- Function: the lower of two plates that carry a roll drive in front of a sliding carriage. The upper plate lies 114 mm above it.
- Datum: middle of the carriage's front face; x along the slide, y forwards.
- The carriage is 252 long. Its lower edge has M6 threads 7 mm behind the face, at x = ±60, ±93 and ±118.
- An upright wall, 20 thick, stands from x = 30 to 50 and runs out to y = 350. Its lower edge has M6 threads at x = 40, y = 35, 125, 215 and 330.
- A hose tray hangs below on two M5 screws at x = 20, y = 268 and 318.
- In a hard stop the tool's overhang pushes this plate along x with 2.3 kN at y = 293. Its weight adds 1.5 kN along y.
- The assembly moves at 1 m/s, so weight counts. Dry hall.
- One is made a year.

The forces lie in the plate's own plane, so it can be thin but should be wide at the carriage. 2.3 kN at 293 mm gives 670 N m. On a section 260 wide and 10 thick that is about 6 MPa. Six screws spread over 236 mm pass it into the carriage.

It is laser-cut from 10 mm 6061-T6, drilled in a jig and anodised. The plate laps 32 mm under the carriage and follows the wall to y = 350, where it is 40 mm wide. Nothing is fixed at the corner away from the wall, so that metal comes off the moving axis. With that corner at x = -130, y = 280 the plate would weigh 2.2 kg, and a 120 mm radius there would take off only 25 g. The straight edge from x = -130, y = 32 to x = 10, y = 350 saves a further 0.44 kg, which leaves 1.7 kg, and the stress stays under 10 MPa.

All ten M6 screws are countersunk from below, which leaves the underside flat for the hose tray. The tray's two holes are threaded M5 in the plate itself.

The model, in build123d:

```python
"""Lower bracket plate. Forwards is -y here, and z = 0 is the underside."""

import math
from types import SimpleNamespace as Sizes
from build123d import *

UP, DOWN, RIGHT, LEFT, BACK, FRONT = (0, 0, 1), (0, 0, -1), (1, 0, 0), (-1, 0, 0), (0, 1, 0), (0, -1, 0)
ORIGIN, BOTH = (0, 0, 0), (-1, 1)
CLEARANCE = {3: 3.4, 4: 4.5, 5: 5.5, 6: 6.6, 8: 9, 10: 11}  # ISO 273, medium
SUNK_HEAD = 2.24  # ISO 10642 head, in diameters
SLOT_6 = Sizes(mouth=6.2, lip=3, deep=9.2, room=11.6, screw=5, nut_l=17, nut_w=10.6, nut_t=5, edge=3.2, neck=5.9, rib=0.9, end=6, ball=3)
SLOT_8 = Sizes(mouth=8.2, lip=4.5, deep=12.2, room=14.6, screw=8, nut_l=22, nut_w=13.5, nut_t=6.4, edge=4, neck=7.8, rib=1.2, end=8, ball=3.5)
RAIL_15 = Sizes(width=15, height=15, waist=11, screw=4, hole=4.5, head=7.5, sink=5.3, top=28, gap=4.3, block_w=34, block_l=61.4, steel_l=39.4,
                along=26, across=26, deep=5, grip=8, kg_m=1.45, grams=180, kn=11.4)
RAIL_20 = Sizes(width=20, height=17.5, waist=14.6, screw=5, hole=6, head=9.5, sink=8.5, top=30, gap=4.6, block_w=44, block_l=77.5, steel_l=50.5,
                along=36, across=32, deep=6, grip=11, kg_m=2.21, grams=300, kn=17.8)
HTD_5M = Sizes(pitch=5, teeth=20, back=1.17, land=0.57, depth=1.95, root=3.5, tip=1.7, rib=1.4, flange=37, g_m_mm=4.1)
HTD_8M = Sizes(pitch=8, teeth=25, back=1.55, land=0.68, depth=3.2, root=5.6, tip=2.8, rib=2.2, flange=70, g_m_mm=6.3)
FRAME_60 = Sizes(square=60, pilot=50, circle=70, shaft=14, shaft_l=30, screw=5, flange=8, screw_l=16)  # servo flanges
FRAME_80 = Sizes(square=80, pilot=70, circle=90, shaft=19, shaft_l=35, screw=6, flange=10, screw_l=20)
SMALL_FACE = Sizes(pilot=40, circle=52, screw=5, engaged=8, shaft=14, shaft_l=35)  # output faces of size 60 and size 90 planetary gearboxes
LARGE_FACE = Sizes(pilot=68, circle=80, screw=6, engaged=10, shaft=22, shaft_l=46)
SMALL_COUPLING = Sizes(d=32, hub=20, star=10, screw=4, screw_l=12, screw_x=10.5, grip=4, holds=17)  # jaw couplings with slit hubs; holds: N m on the shaft
LARGE_COUPLING = Sizes(d=56, hub=30, star=18, screw=6, screw_l=20, screw_x=20, grip=7, holds=90)
TUBE = 50
CROSSBAR_Z = 70
DECK_Z = CROSSBAR_Z + TUBE
BED_TOP = 365
SEAT_T = 8
SHIM_T = 2
CHAIN_X = -280
DUCT_H = 80
COVER_T = 4
COLLAR_L = 7
TAKE_UP = 3
SHOULDER_H = 2.5
FLAG_FACE = 12
FLAG_AT = 105
CAM_T = 6
SWITCH_L = 60
SWITCH_H = 48
SWITCH_REACH = 53
SWITCH_GAP = 3
SWITCH_SCREWS = 40
SWITCH_SOCKET = (SWITCH_L / 2, -10, SWITCH_H / 2)
HEAVY = dict(height=100, wall=2.5, port=16, rail=RAIL_20, belt=HTD_8M, axis=66, groove_d=15, side_slots=(40, 75), back_slot=SLOT_8, ports=(22, 72),
             plate_t=15, plate_screw=8, plate_screw_l=25, cheek_screw=6, cheek_screw_l=40, dowel=6, bearing=6005, stub=22, pulley_key=32,
             housing=80, housing_l=60, housing_bore=64, foot_l=128, foot_t=10, foot_screws=(112, 56), coupling=LARGE_COUPLING, hub_gap=10,
             face=LARGE_FACE, frame=FRAME_80, ratio=10, watts=750, torque=2.4,
             grip_l=56, grip_h=36, grip_t=7, grip_screw=6, grip_screw_l=35, pull=8, pull_l=80, stop=6, stop_l=25, stop_y=11, boss_l=24)
LIGHT = dict(height=60, wall=3, port=11, rail=RAIL_15, belt=HTD_5M, axis=42, groove_d=11, side_slots=(30,), back_slot=SLOT_6, ports=(10, 40),
             plate_t=10, plate_screw=5, plate_screw_l=16, cheek_screw=4, cheek_screw_l=30, dowel=4, bearing=6001, stub=10, pulley_key=16,
             housing=56, housing_l=56, housing_bore=40, foot_l=88, foot_t=8, foot_screws=(76, 32), coupling=SMALL_COUPLING, hub_gap=7,
             face=SMALL_FACE, frame=FRAME_60, ratio=5, watts=400, torque=1.27,
             grip_l=35, grip_h=32.5, grip_t=5, grip_screw=3, grip_screw_l=30, pull=5, pull_l=55, stop=3, stop_l=16, stop_y=6, boss_l=20)


def slide(**sizes):
    """A slide's sizes, with those that follow from them."""
    s = Sizes(**sizes)
    s.radius = s.belt.pitch * s.belt.teeth / math.tau
    s.tips = s.radius - s.belt.land - s.belt.depth
    s.cheek_t = (s.head_w - s.hood_w) / 2
    s.pulley_w = s.hood_w - 2 * COLLAR_L
    s.drive_x, s.idler_x = -s.plate_t - s.head_l / 2, s.length + s.plate_t + s.tail_l / 2
    s.loop = 2 * (s.idler_x - s.drive_x) + math.tau * s.radius
    s.under, s.seat = s.height + SHOULDER_H + 0.5, s.height + s.rail.top
    s.block_x = round((s.car_l - s.rail.block_l) / 2 - 2)
    s.boss_x = s.car_l / 2 - s.grip_l - s.pull - s.belt.pitch - 2 * TAKE_UP
    s.grip_z, s.pull_z = s.axis + s.tips, s.under + s.pull
    s.hub_z = s.head_w / 2 + s.housing_l - s.hub_gap - 2 * s.coupling.hub - s.coupling.star
    s.switch_z = s.side_slots[0] + FLAG_FACE + CAM_T + SWITCH_GAP + SWITCH_REACH
    end = s.car_l / 2 + COVER_T + s.buffer.length
    s.range = [end - s.car_x, s.length - end - s.car_x]
    s.gearbox.face, s.gearbox.frame, s.gearbox.ratio = s.face, s.frame, s.ratio
    s.motor.frame, s.motor.watts, s.motor.torque = s.frame, s.watts, s.torque
    return s


TRAVEL = slide(name="X", length=4300, lengths=2, width=200, gauge=160, belt_w=50, groove_w=80, back_slots=(), head_l=140, tail_l=140, head_w=166, head_h=135,
               hood_w=70, hood_back=12, edge=12, rounding=0, car_l=392, car_w=230, car_top=158, car_x=745, switch_x=70, flag_side=1,
               peak=1900, grip_w=76, plate_h=135, buffer=Sizes(d=34, base=26, length=30, stroke=14, joules=87, stud=6, stud_l=10, y=48, z=122),
               gearbox=Sizes(body=100, round=True, body_l=78, adapter=90, adapter_l=30, grams=3600),
               motor=Sizes(body_l=140, cap=60, cap_l=34, ribs=1, brake=0, grams=2700), **HEAVY)
LIFT = slide(name="Z", length=1780, lengths=1, width=160, gauge=114, belt_w=30, groove_w=60, back_slots=(-55, 55), head_l=150, tail_l=86, head_w=160, head_h=120,
             hood_w=54, hood_back=25, edge=9, rounding=10, car_l=272, car_w=176, car_top=150, car_x=1160, switch_x=0, flag_side=-1,
             peak=1300, grip_w=56, plate_h=130, buffer=Sizes(d=28, base=21, length=26, stroke=12, joules=46, stud=6, stud_l=10, y=29, z=118),
             gearbox=Sizes(body=80, round=False, body_l=66, adapter=84, adapter_l=30, grams=3000),
             motor=Sizes(body_l=122, cap=60, cap_l=32, ribs=5, brake=3.2, grams=3100), **HEAVY)
REACH = slide(name="Y", length=1770, lengths=1, width=100, gauge=72, belt_w=16, groove_w=38, back_slots=(0,), head_l=90, tail_l=56, head_w=94, head_h=78,
              hood_w=36, hood_back=10, edge=7.5, rounding=0, car_l=252, car_w=114, car_top=102, car_x=200, switch_x=0, flag_side=1,
              peak=480, grip_w=30, plate_h=82, buffer=Sizes(d=21, base=16, length=18, stroke=9, joules=16, stud=5, stud_l=8, y=15.5, z=73),
              gearbox=Sizes(body=60, round=False, body_l=48, adapter=62, adapter_l=24, grams=1000),
              motor=Sizes(body_l=86, cap=48, cap_l=34, ribs=1, brake=0, grams=1300), **LIGHT)
X_START, X_BACK = TRAVEL.head_l + TRAVEL.plate_t, BED_TOP + SEAT_T + SHIM_T
COLUMN_FOOT_T = 15
FOOT_SHIM_T = 1
WELD_ROOM = 5
COLUMN_Z = X_BACK + TRAVEL.car_top + FOOT_SHIM_T + COLUMN_FOOT_T
MAST_FRONT = 820
Z_START = COLUMN_Z + WELD_ROOM + LIFT.tail_l + LIFT.plate_t + LIFT.length
POST_FRONT = 950
POST_Z = 590
SHELF_T = 6
ARM_Z = Z_START - LIFT.car_x
SUPPORT_T = 15
Y_START, Y_BACK = -1010, MAST_FRONT - LIFT.car_top - SUPPORT_T
BRACKET_X, BRACKET_Y = Y_START + REACH.car_x, Y_BACK - REACH.car_top
BRACKET_T, BRACKET_L, BRACKET_W, BRACKET_LAP, BRACKET_TIP = 10, 350, 260, 32, 40
BRACKET_SCREWS, WALL_SCREWS = (-118, -93, -60, 60, 93, 118), (35, 125, 215, 330)
WALL_X, WALL_T = 30, 20
LOOP_TRAY = Sizes(length=120, width=90, lip=30, t=4, radius=6, end=130, screws=50, screws_from=110)
LEAD_HOLE = (-105, -23)
HANGER_X = -270
ROLL_OUT = BRACKET_L - REACH.car_w / 2
LINK = 66
LINK_H = 60
END_HOLE = 70
END_HOLES = 60
X_CHAIN = Sizes(name="X", width=160, links=39, pin=(CHAIN_X, 2600, DECK_Z + DUCT_H + LINK_H / 2), along=BACK, inward=UP, end=-1490, sense=1,
                rise=POST_Z - SHELF_T - LINK_H - DECK_Z - DUCT_H, fixed="bed", moving="column", grams=150)
Z_CHAIN = Sizes(name="Z", width=122, links=18, pin=(CHAIN_X, POST_FRONT - LINK_H / 2, 1665), along=UP, inward=FRONT, end=-365, sense=1,
                rise=POST_FRONT - LINK_H - Y_BACK - SUPPORT_T, fixed="column", moving="lift", grams=135)
Y_CHAIN = Sizes(name="Y", width=100, links=19, pin=(HANGER_X - 65, 470, ARM_Z + (REACH.car_w - LINK_H) / 2 - 200), along=LEFT, inward=UP, end=625, sense=-1,
                rise=200, fixed="lift", moving="arm", grams=125)


def boss(points, way, d, length, mode=Mode.ADD):
    with Locations(*[Plane(origin=p, z_dir=way) for p in points]):
        Cylinder(d / 2, length, align=(Align.CENTER, Align.CENTER, Align.MIN), mode=mode)


def drill(points, way, d, depth):
    boss(points, way, d, depth, Mode.SUBTRACT)


def cone(points, way, mouth, d):
    with Locations(*[Plane(origin=p, z_dir=way) for p in points]):
        Cone(mouth / 2, d / 2, (mouth - d) / 2, align=(Align.CENTER, Align.CENTER, Align.MIN), mode=Mode.SUBTRACT)


def countersink(points, way, m, through):
    drill(points, way, CLEARANCE[m], through)
    cone(points, way, SUNK_HEAD * m, CLEARANCE[m])


def grid(dx, dy, z=0, x=0, y=0):
    return sorted({(x + i * dx / 2, y + j * dy / 2, z) for i in BOTH for j in BOTH})


def bracket_holes(z):
    return [(x, (REACH.car_top - REACH.seat) / 2, z) for x in BRACKET_SCREWS] + [(WALL_X + WALL_T / 2, -y, z) for y in WALL_SCREWS]


def frame(origin=ORIGIN, z=UP, x=None):
    return Plane(origin=origin, z_dir=z, x_dir=x).location


def chain_pins(chain, travel):
    """The pins (x, z): they lie a link apart on two straight runs and a half circle."""
    r, end = chain.rise / 2, chain.end + chain.sense * travel

    def track(along):
        angle = min(max(along - run, 0) / r, math.pi)
        return min(along, run) + r * math.sin(angle) - max(along - run - math.pi * r, 0), r - r * math.cos(angle)

    run = (chain.links * LINK - math.pi * r + end) / 2
    for _ in range(5):
        along, pins = 0, [(0, 0)]
        while len(pins) <= chain.links:
            for _ in range(6):
                along += LINK - math.dist(pins[-1], track(along))
            pins.append(track(along))
        run += (end - pins[-1][0]) / 2
    return pins


def chain_bends(chain, travel):
    pins = chain_pins(chain, travel)
    slopes = [0] + [math.degrees(math.atan2(abs(b[1] - a[1]), b[0] - a[0])) for a, b in zip(pins, pins[1:])]
    return [b - a for a, b in zip(slopes, slopes[1:])]


for each in (X_CHAIN, Z_CHAIN, Y_CHAIN):
    each.start, each.bends = frame(each.pin, each.inward, each.along), chain_bends(each, 0)
    *each.places, each.finish = [each.start * Pos(x, 0, z) * Rot(0, -sum(each.bends[:k + 1]), 0) for k, (x, z) in enumerate(chain_pins(each, 0))]
    each.bodies = [f"{each.name} link {k + 1}" for k in range(each.links)]
TRAVEL.place = frame((0, X_START, X_BACK), UP, BACK)
LIFT.place = frame((0, MAST_FRONT, Z_START), FRONT, DOWN)
REACH.place = frame((Y_START, Y_BACK, ARM_Z), FRONT, RIGHT)
for each in (TRAVEL, LIFT, REACH):
    outward, along = (0, each.flag_side, 0), (-each.flag_side, 0, 0)
    each.carriage = each.place * Pos(each.car_x, 0, 0)
    each.flags = [each.place * frame((x, each.flag_side * each.width / 2, each.side_slots[0]), outward, along) for x in (FLAG_AT + 2 * each.switch_x, each.length - FLAG_AT)]
    each.switch = each.carriage * frame((each.switch_x, each.flag_side * each.car_w / 2 + BRACKET_T * (each is REACH), each.switch_z), outward, along)
    each.socket = each.switch * frame(SWITCH_SOCKET, RIGHT)
    each.head = each.place * frame((each.drive_x, 0, each.axis), BACK, LEFT)
    each.tail = each.place * frame((each.idler_x, 0, each.axis), FRONT, RIGHT)
    each.gearbox.place = each.head * Pos(0, 0, each.head_w / 2 + each.housing_l)
    each.motor.place = each.gearbox.place * Pos(0, 0, each.gearbox.body_l + each.gearbox.adapter_l)
    each.size, each.pulley, each.idler = "Small" if each is REACH else "Large", f"{each.name} pulley", f"{each.name} idler"
upper = False

half, tip = BRACKET_W / 2, WALL_X + WALL_T
with BuildPart() as plate:
    with BuildSketch() as shape:
        # A straight edge takes off the free corner, away from the wall
        Polygon((-half, BRACKET_LAP), (-half, -BRACKET_LAP), (tip - BRACKET_TIP, -BRACKET_L), (tip, -BRACKET_L), (half, -BRACKET_LAP), (half, BRACKET_LAP), align=None)
        fillet(shape.vertices(), 3)
    extrude(amount=BRACKET_T)
    countersink(bracket_holes(BRACKET_T * upper), DOWN if upper else UP, 6, BRACKET_T)
    if upper:
        drill(grid(SWITCH_SCREWS, 0, y=REACH.car_top - REACH.switch_z), UP, 5, BRACKET_T)
        drill([(*LEAD_HOLE, 0)], UP, 11, BRACKET_T)
        drill(grid(0, END_HOLES, 0, Y_CHAIN.pin[0] - Y_CHAIN.end + END_HOLE - BRACKET_X, Y_CHAIN.pin[1] - BRACKET_Y), UP, 6, BRACKET_T)
    else:
        drill(grid(0, LOOP_TRAY.screws, 0, LOOP_TRAY.end - LOOP_TRAY.screws_from, -ROLL_OUT), UP, 5, BRACKET_T)

result = plate.part
```
